The magnet ring of a robot joint's motor (29 mm bore, 16 mm long) must be carried on a hollow steel shaft with a knurled 9.53 mm seat, between two ball bearings that sit largely inside the magnet ring. With the rear bearing's front face as zero, the knurled seat has its full diameter from 0.4 mm, the front bearing begins at 4.8 mm and the magnets span -7.65 to 8.35 mm; the bearings' inner rings reach at least 11.4 mm diameter and their fixed outer rings start at 12.36 mm, in housings of 20.4 mm outside diameter behind and 22 mm in front, and a fixed 28 mm wall behind ends at -4.9 mm. Peak torque is 1.8 N m and top speed 3,515 rpm, for 1,500 joints a year.

The bearings lie largely inside the magnets, so the hub is a thin rim on a central web. It is 7075-T6, which keeps the spinning mass low, turned with magnet seat and bore in one chucking so that the air gap stays even.

The boss is 4.8 mm long and spaces the two inner rings. It is 12 mm across, short of the outer rings, and the rest of the web is relieved by 1 mm on each side. Pressed on 0.03 mm tight, it must pass 1,800/4.75 = 379 N, only 3.1 MPa of shear over the 4.1 mm of bore that the lead-in and the start of the shaft's seat leave.

The rim has a 26.4 mm bore, 2.2 mm clear of the front housing, and a 28.96 mm outside with glue room for the magnets. A 30.6 mm lip sets their position. The rim stops 0.7 mm before the rear wall. Six 5 mm holes lighten the web.

CAD program (build123d, mm):

```python
"""Rotor hub. The solid's z = 0 is the rim's rear end, 4.2 mm behind the rear bearing's front face; the _Z values count from the joint's rear face."""

from build123d import *

LEAD_IN = 0.3
EDGE = 0.2
STACK = 16
STACK_Z = 12.75
ROTOR_BORE = 29
GLUE_GAP = 0.04
STACK_TOP_Z = STACK_Z + STACK
FRONT_BEARING_Z = 25.2
REAR_BEARING, REAR_BEARING_Z = (9, 17, 5), 15.4  # 689
HUB_BORE = 9.5
HUB_BOSS_D = 12
HUB_RIM_D = 26.4
HUB_RELIEF = 1
HUB_Z, HUB_SEAT_Z, HUB_LIP_D, HUB_LIP_T = 16.2, REAR_BEARING_Z + REAR_BEARING[2], 30.6, 0.8
HUB_HOLES, HUB_HOLE_D, HUB_HOLE_R = 6, 5, 9.6
HUB = [
    (HUB_RIM_D, HUB_Z), (ROTOR_BORE - GLUE_GAP, HUB_Z, LEAD_IN), (ROTOR_BORE - GLUE_GAP, STACK_TOP_Z), (HUB_LIP_D, STACK_TOP_Z),
    (HUB_LIP_D, STACK_TOP_Z + HUB_LIP_T, EDGE), (HUB_RIM_D, STACK_TOP_Z + HUB_LIP_T, EDGE), (HUB_RIM_D, FRONT_BEARING_Z),
    (HUB_BORE, FRONT_BEARING_Z, LEAD_IN), (HUB_BORE, HUB_SEAT_Z), (HUB_RIM_D, HUB_SEAT_Z)]


def section(corners):
    """Half section of a turned piece, on Plane.XZ."""
    origin = min(corner[1] for corner in corners)
    with BuildSketch(Plane.XZ) as sketch:
        with BuildLine():
            Polyline([(corner[0] / 2, corner[1] - origin) for corner in corners], close=True)
        make_face()
        for d, z, size in (corner for corner in corners if len(corner) == 3):
            vertex = sketch.vertices().sort_by_distance((d / 2, z - origin, 0))[0]
            chamfer(vertex, size) if size > 0 else fillet(vertex, -size)
    return sketch.sketch


with BuildPart() as hub:
    revolve(section(HUB), Axis.Z)
    for z in (HUB_SEAT_Z, FRONT_BEARING_Z - HUB_RELIEF):  # only the boss touches the inner rings
        with BuildSketch(Plane.XY.offset(z - HUB_Z)):
            Circle(HUB_RIM_D / 2)
            Circle(HUB_BOSS_D / 2, mode=Mode.SUBTRACT)
        extrude(amount=HUB_RELIEF, mode=Mode.SUBTRACT)
    with PolarLocations(HUB_HOLE_R, HUB_HOLES):
        Hole(HUB_HOLE_D / 2)

result = hub.part
```
